- Holds a pump's removable liquid head on its drive; users change heads by hand.
- Datum, in mm: the head's axis and the plane its rim seats on.
- Head: rim 35 across, 4 thick; behind it a 31.92 barrel that passes through. A notch 2.4 wide in the rim's lowest point, centred 17.8 from the axis, must keep the head upright.
- Clamp: a stirrup dropped from above, 61.5 over its legs and 15 high, to rest centred on the axis. Each leg has an outward notch, 27.5 from the middle, open between 9 and 15 forward; the toe behind it reaches back to 4.2 forward.
- Drive block: flat face 13 behind the datum, four M6 bolts at ±38 across, ±16 up, reaching 8 in.
- Room: panel window 100 x 68, its corners rounded to 10.5, centred 8 below the axis.
- Pull on the stirrup: 2.25 kN each stroke, 3.8 kN with a blocked line.
- Splashes of water, methanol, acetonitrile, ethanol. 600 yearly.

Piston thrust comes back through the stirrup's two toes and has to reach four bolts. I mill the mount from 303 stainless, which cuts easily and stands the splashes.

It is a 97 x 65 mm plate, 17 mm thick, with two jaws 10.5 mm high. Each jaw is undercut by 3.5 mm, leaving a lip 5.5 mm thick that fits the leg's 6 mm notch. At stall a lip carries 1.9 kN about 2 mm from its root: 1,900 x 2 / (15 x 5.5² / 6) = 50 MPa over the toe's width alone.

The undercuts are open at the top and run out below in a 12.5 mm radius. The toes' corners land on that curve with the stirrup level with the axis, so no separate stop is needed.

The bolts sit behind the jaws, about 9 mm outside the load, which keeps bending in the plate small. Their threads are blind, so solvent cannot enter from the front.

The head centres in a 32 mm bore. Its seat is 39 mm across, to leave room for a 2 mm pin that takes the rim's notch.

The part in build123d (millimetres):

```python
"""Mount. z points out of its face, which lies 4 in front of the plane that the head's rim seats on; y points up."""

import math
from build123d import *

MOUNT, MOUNT_R, MOUNT_DROP, MOUNT_Y, MOUNT_T = (97, 65), 9, 8, -4, 17
SEAT_D, SEAT_CHAMFER, JAW_EDGE = 39, 2, 0.6
BORE_CHAMFER, SPRING_PIN, HEAD_PIN_R, HEAD_PIN_SINK = 0.4, (2, 10), 17.8, 6.5  # the pin keeps the outlet up
JAW_IN, JAW_OUT, JAW_TOP, JAW_LOW, JAW_H, JAW_LIP, JAW_SLOT = 27.8, 46.5, 21.5, 23.5, 10.5, 5.5, 31.3
MOUNT_BOLTS = [(x, y) for x in (-38, 38) for y in (-16, 16)]
STIRRUP_W = 61.5
STIRRUP_H = 15
SLOT_R = 12.5  # the jaws' slots run out in a curve, on which the stirrup's toes rest
SLOT_END = math.sqrt(SLOT_R**2 - (SLOT_R - JAW_SLOT + STIRRUP_W / 2) ** 2) - STIRRUP_H / 2
BARREL_D = 32
PITCH = {3: 0.5, 4: 0.7, 5: 0.8, 6: 1}
CUT = Mode.SUBTRACT
X = Vector(1, 0, 0)
Z = Vector(0, 0, 1)


def facing(way, *points):
    """Places whose z points that way; y stays up where it can."""
    return [Plane(point, X if way.Z else Z.cross(way), way).location for point in points]


def rims(piece, *places):
    """The circular edges of these diameters and heights."""
    circles = piece.edges().filter_by(GeomType.CIRCLE)
    return [e for e in circles for d, z in places if abs(2 * e.radius - d) < 0.01 and (e.arc_center - Z * z).length < 0.01]


def tapped(d, depth, pitch=None):
    """A blind thread with its core hole."""
    pitch = pitch or PITCH[d]
    Hole(d / 2, depth)
    Hole((d - pitch) / 2, depth + 2 * pitch)


def fields(*boxes, radius=0, less=0, mode=Mode.ADD):
    """Rectangles by middle and size."""
    for u, v, w, h in boxes:
        with Locations((u, v)):
            RectangleRounded(w - less, h - less, radius, mode=mode) if radius else Rectangle(w - less, h - less, mode=mode)


with BuildPart() as mount:
    with BuildSketch():
        fields((0, -MOUNT_DROP, *MOUNT), radius=MOUNT_R)
    extrude(amount=-MOUNT_T)
    with BuildSketch() as jaws:
        fields(((JAW_IN + JAW_OUT) / 2, (JAW_TOP - JAW_LOW) / 2, JAW_OUT - JAW_IN, JAW_TOP + JAW_LOW))
        fillet(jaws.vertices().group_by(Axis.X)[-1].sort_by(Axis.Y)[-1], 4.5)
        mirror(about=Plane.YZ)
    extrude(amount=JAW_H)
    chamfer(mount.edges().group_by(Axis.Z)[-1], JAW_EDGE)
    with BuildSketch():
        fields((0, SLOT_END - SLOT_R + MOUNT[1] / 2, 2 * JAW_SLOT, MOUNT[1]), radius=SLOT_R)
    extrude(amount=JAW_H - JAW_LIP, mode=CUT)
    CounterBoreHole(BARREL_D / 2, SEAT_D / 2, -MOUNT_Y)
    chamfer(rims(mount, (SEAT_D, 0)), SEAT_CHAMFER)
    chamfer(rims(mount, (BARREL_D, MOUNT_Y)), BORE_CHAMFER)
    with Locations((0, -HEAD_PIN_R, MOUNT_Y)):
        Hole(SPRING_PIN[0] / 2, HEAD_PIN_SINK)
    with Locations(*facing(-Z, *[(x, y, -MOUNT_T) for x, y in MOUNT_BOLTS])):
        tapped(6, 13.5)

result = mount.part
```
